Outer cover for an outdoor mobile robot, 60 a year. Datum: the robot's middle, heights from the ground.

- The steel frame's top is at 524. Twelve spacers, 11 mm in diameter and 7 mm high, stand on it at x/y = ±258/±308, 0/±308, ±258/0 and ±254/±164. The deck above them presses on the cover through foam.
- The floor plate's edge, at 298 to 306, reaches x = ±302 and y = ±445. Its lip seal bridges gaps of 3 to 10 mm.
- An electronics tray, 472 by 564, must lift out through the top.
- Each end carries a sloping control panel, two 60 mm fans facing down and out, and two light bars of 161.6 by 7.6. The nose takes a charging block.
- Envelope: 1,150 by 720, between 280 and 531 high.
- Rain, sun, knocks, -10 to +40 °C.
- It carries no payload.

The cover has to narrow toward the deck and toward the floor, so a one-piece vacuum forming would not come off its mould. Rotational moulding makes it as one closed body with a 6 mm wall, and its mould is affordable at 60 a year. Polyethylene is the easy material, but it is soft and hard to paint. PA6 is stiffer and takes paint.

PA6 also swells. Warm and damp, it grows 0.6%, or 2.4 mm at the farthest spacer. So the spacers stand in slots 16 mm long that point to the middle, and the cover is clamped nowhere. The gap round the floor plate is 5.5 mm, within the seal's range as the cover moves.

The body is conditioned to outdoor moisture before it is routed, so the openings are cut at its working size. The top opening is 480 by 580, for the tray. The panels lie in recesses 2 mm deep, and the light bars in grooves 3 mm deep.

The model, in CadQuery:

```python
"""Shell."""

import math
import cadquery as cq

CLEAR = {3: 3.4, 4: 4.5, 5: 5.5, 6: 6.6}  # ISO 273, medium


def both(points):
    """The points and their mirror images across x = 0, in order round an outline."""
    return [*points, *((-x, *rest) for x, *rest in reversed(points) if x)]


def four(x, y):
    return [(x, y), (-x, y), (-x, -y), (x, -y)]


def pos(x=0, y=0, z=0):
    return cq.Location((x, y, z))


def rot(x=0, y=0, z=0):
    """A turn about one axis."""
    return cq.Location((0, 0, 0), (x, y, z))


HALF_L, HALF_W, NOSE_X, CORNER_Y = 520, 325, 125, 420
SKIRT_Z, BAND_LOW, BAND_HIGH, TOP_Z = 295, 335, 420, 530
TOP_X, TOP_Y, SKIRT_X, CHIN_ANGLE = 290, 340, 310, 30
WAIST_X, WAIST_FLAT, WAIST_END = 315, 125, 225
NOTCH_FLAT, NOTCH_END, NOTCH_DEPTH = 75, 125, 10
SHELL_WALL, SHELL_COVE = 6, 2.5  # the wall is also the radius of its edges
SLOPE_ANGLE = math.degrees(math.atan2(TOP_Z - BAND_HIGH, HALF_L - TOP_Y))
FACET_ANGLE = math.degrees(math.atan2(HALF_L - CORNER_Y, HALF_W - NOSE_X))
ENDS = [rot(z=0), rot(z=180)]
SLOPES = [end * pos(0, -HALF_L, BAND_HIGH) * rot(x=SLOPE_ANGLE) for end in ENDS]  # y up the slope, z outward
CHINS = [end * pos(0, -HALF_L, BAND_LOW) * rot(x=180 - CHIN_ANGLE) for end in ENDS]  # y toward the nose, z outward
FRONT, REAR = SLOPES
NOSE = pos(0, -HALF_L, 378) * rot(x=90)  # middle of the charging block
LIGHT_L, LIGHT_H, LIGHT_R, LIGHT_DEPTH, LIGHT_Z, LIGHT_ALONG, LIGHT_LEAD = 162, 8, 2.2, 3, 407, 94, -70
LIGHTS = [end * pos(side * NOSE_X, -HALF_L, LIGHT_Z) * rot(z=side * FACET_ANGLE) * pos(side * LIGHT_ALONG)
          * rot(x=90) * rot(z=90 - 90 * side)
          for end in ENDS for side in (1, -1)]
TOP_OPENING, OPENING_R = (480, 580), 12
BOTTOM_OPENING = both([(255, -451), (307.5, -425), (307.5, 425), (255, 451)])
PANEL_T, PANEL_R, PANEL_GAP = 2, 3, 0.8
PANEL = both([(119, 15), (263, 197), (128, 197), (75, 176)])
PANEL_ANCHOR = (0, 163)
REAR_SLOTS = both([(110, 30), (225, 179)])
FRONT_SLOTS = [*REAR_SLOTS, *both([(112, 138)])]
SIDE_WINDOW = [(126, 58), (206, 164), (206, 180), (126, 180)]
FRONT_WINDOWS = [both([(98, 40), (98, 151)]), SIDE_WINDOW, [(-x, y) for x, y in reversed(SIDE_WINDOW)]]
REAR_WINDOW = both([(120, 45), (198, 148), (198, 165), (130, 165), (100, 151)])
WINDOW_R = 6
WINDOW_STEP = 7
WINDOW_STEP_DEPTH = 2
FAN_PITCH = 50
FAN_BORE = 56
FAN_AT = both([(99, -40)])
FANS = [chin * pos(x, y) for chin in CHINS for x, y in FAN_AT]
FAN_SCREWS = four(FAN_PITCH / 2, FAN_PITCH / 2)
BLOCK_R = 5
BLOCK_SCREWS = four(49, 29)
BLOCK_BOSS = (80, 42)
BLOCK_BOSS_Y = 9.5
DECK_Y = 325
DECK_SCREWS = [*four(258, 308), (0, 308), (0, -308), (258, 0), (-258, 0)]
SPACER_SLOT_L, SPACER_SLOT_W, CORNER_SLOT_W = 16, 11.2, 12
SHELL_SCREWS = four(254, 164)
FRAME_NUTS = [*DECK_SCREWS, *SHELL_SCREWS]


def outline(points, height, radius, grow=0):
    """A prism on a polygon with rounded corners, grown all round."""
    shape = cq.Workplane("XY").polyline(points).close()
    if grow:
        shape = shape.offset2D(grow, "intersection")
    return shape.extrude(height).edges("|Z").fillet(radius)


def rounded(width, height, radius):
    return cq.Sketch().rect(width, height).vertices().fillet(radius)


def grown(body, amount):
    """The body with a skin so thick all round, its edges rounded."""
    return body.solids().shell(amount).union(body)


def facets(inset):
    """The flat-faced body of the shell, so far inside its skin."""
    nose, corner, top = (NOSE_X, HALF_L, BAND_HIGH), (HALF_W, CORNER_Y, BAND_HIGH), (TOP_X, TOP_Y, TOP_Z)
    chin = HALF_L - (BAND_LOW - SKIRT_Z) / math.tan(math.radians(CHIN_ANGLE))
    quarter = [(nose, corner, (HALF_W, CORNER_Y, BAND_LOW)), (nose, corner, top), (nose, (0, HALF_L, BAND_HIGH), top),
               (corner, (HALF_W, 0, BAND_HIGH), top),
               ((NOSE_X, HALF_L, BAND_LOW), (0, HALF_L, BAND_LOW), (0, chin, SKIRT_Z)),
               ((HALF_W, CORNER_Y, BAND_LOW), (HALF_W, 0, BAND_LOW), (SKIRT_X, 0, SKIRT_Z))]
    body = cq.Workplane("XY", origin=(0, 0, SKIRT_Z + inset)).box(
        2 * (HALF_W - inset), 2 * (HALF_L - inset), TOP_Z - SKIRT_Z - 2 * inset, centered=(True, True, False))
    for points in quarter:
        for sx, sy in four(1, 1):
            a, b, c = (cq.Vector(x * sx, y * sy, z) for x, y, z in points)
            normal = (b - a).cross(c - a).normalized()
            normal = normal * math.copysign(1, normal.dot(a - cq.Vector(0, 0, BAND_HIGH - 20)))
            plane = cq.Plane(a - normal * inset, b - a, normal)
            body = body.cut(cq.Workplane(plane).rect(6 * HALF_L, 6 * HALF_L).extrude(HALF_L))
    return body


def hollows(grow):
    """The waist in each side and the notch at each end of the top, so much deeper."""
    rise, run = HALF_W - WAIST_X, WAIST_END - WAIST_FLAT
    waist = (
        cq.Workplane("XY", origin=(0, 0, SKIRT_Z - 10))
        .polyline([(WAIST_X - grow, WAIST_FLAT), (WAIST_X - grow, -WAIST_FLAT), (HALF_W + rise - grow, -WAIST_END - run),
                   (HALF_W + rise - grow, WAIST_END + run)])
        .close()
        .extrude(TOP_Z - SKIRT_Z)
    )
    ramp = (
        cq.Workplane("YZ")
        .polyline([(-DECK_Y, TOP_Z), (-DECK_Y - 1.5 * NOTCH_DEPTH, TOP_Z - NOTCH_DEPTH), (-DECK_Y, TOP_Z - NOTCH_DEPTH)])
        .close()
        .extrude(HALF_W, both=True)
    )
    notch = (
        cq.Workplane("XZ", origin=(0, -DECK_Y, 0))
        .polyline(both([(NOTCH_FLAT, TOP_Z - NOTCH_DEPTH), (2 * NOTCH_END - NOTCH_FLAT, TOP_Z + NOTCH_DEPTH),
                        (2 * NOTCH_END - NOTCH_FLAT, TOP_Z + 2 * NOTCH_DEPTH)]))
        .close()
        .extrude(HALF_L - DECK_Y)
        .cut(ramp)  # the notch's back is a ramp
    )
    if grow:
        notch = grown(notch, grow + 0.5)  # the powder lies a little thicker round the notch
    return [body.rotate((0, 0, 0), (0, 0, 1), angle) for body in (waist, notch) for angle in (0, 180)]


def shell_skin():
    """The shell's outside, as one solid with rounded edges."""
    skin = grown(facets(SHELL_WALL), SHELL_WALL)
    for hollow in hollows(0):
        skin = skin.cut(hollow)
    return skin


def shell_room():
    room = grown(facets(SHELL_WALL + SHELL_COVE), SHELL_COVE)
    for hollow in hollows(SHELL_WALL):
        room = room.cut(hollow)
    return room


# place, points, diameter
SHELL_BORES = [
    (FRONT, [PANEL_ANCHOR, *FRONT_SLOTS], 5),
    (REAR, [PANEL_ANCHOR, *REAR_SLOTS], 5),
    (NOSE, BLOCK_SCREWS, 5),
    *((fan, FAN_SCREWS, CLEAR[4]) for fan in FANS),
    *((light, [(LIGHT_LEAD, 0)], 5) for light in LIGHTS),
]


shell = shell_skin().cut(shell_room())
shell = shell.cut(
    cq.Workplane("XY", origin=(0, 0, TOP_Z)).placeSketch(rounded(*TOP_OPENING, OPENING_R)).extrude(-SHELL_WALL))
for x, y in FRAME_NUTS:
    slot = cq.Workplane("XY", origin=(x, y, TOP_Z)).slot2D(
        SPACER_SLOT_L, CORNER_SLOT_W if x and y else SPACER_SLOT_W, math.degrees(math.atan2(y, x)))
    shell = shell.cut(slot.extrude(-SHELL_WALL))
shell = shell.cut(outline(BOTTOM_OPENING, 2.5 * SHELL_WALL, OPENING_R).translate((0, 0, SKIRT_Z)))

for slope, windows in zip(SLOPES, (FRONT_WINDOWS, [REAR_WINDOW])):
    shell = shell.cut(outline(PANEL, -PANEL_T, PANEL_R + PANEL_GAP, PANEL_GAP).val().moved(slope))
    for window in windows:
        step = outline(window, -PANEL_T - WINDOW_STEP_DEPTH, WINDOW_R + WINDOW_STEP, WINDOW_STEP)
        shell = shell.cut(step.val().moved(slope))
        shell = shell.cut(outline(window, -SHELL_WALL, WINDOW_R).val().moved(slope))

for light in LIGHTS:
    shell = shell.cut(
        cq.Workplane(cq.Plane(light)).placeSketch(rounded(LIGHT_L, LIGHT_H, LIGHT_R)).extrude(-LIGHT_DEPTH))
for fan in FANS:
    shell = shell.cut(cq.Workplane(cq.Plane(fan)).circle(FAN_BORE / 2).extrude(-SHELL_WALL))

boss = rounded(BLOCK_BOSS[0] + 1, BLOCK_BOSS[1] + 1, BLOCK_R + 0.5)
shell = shell.cut(
    cq.Workplane(cq.Plane(NOSE * pos(0, BLOCK_BOSS_Y))).placeSketch(boss).extrude(-SHELL_WALL))

for place, points, d in SHELL_BORES:
    shell = shell.cut(cq.Workplane(cq.Plane(place)).pushPoints(points).circle(d / 2).extrude(-SHELL_WALL))

result = shell
```
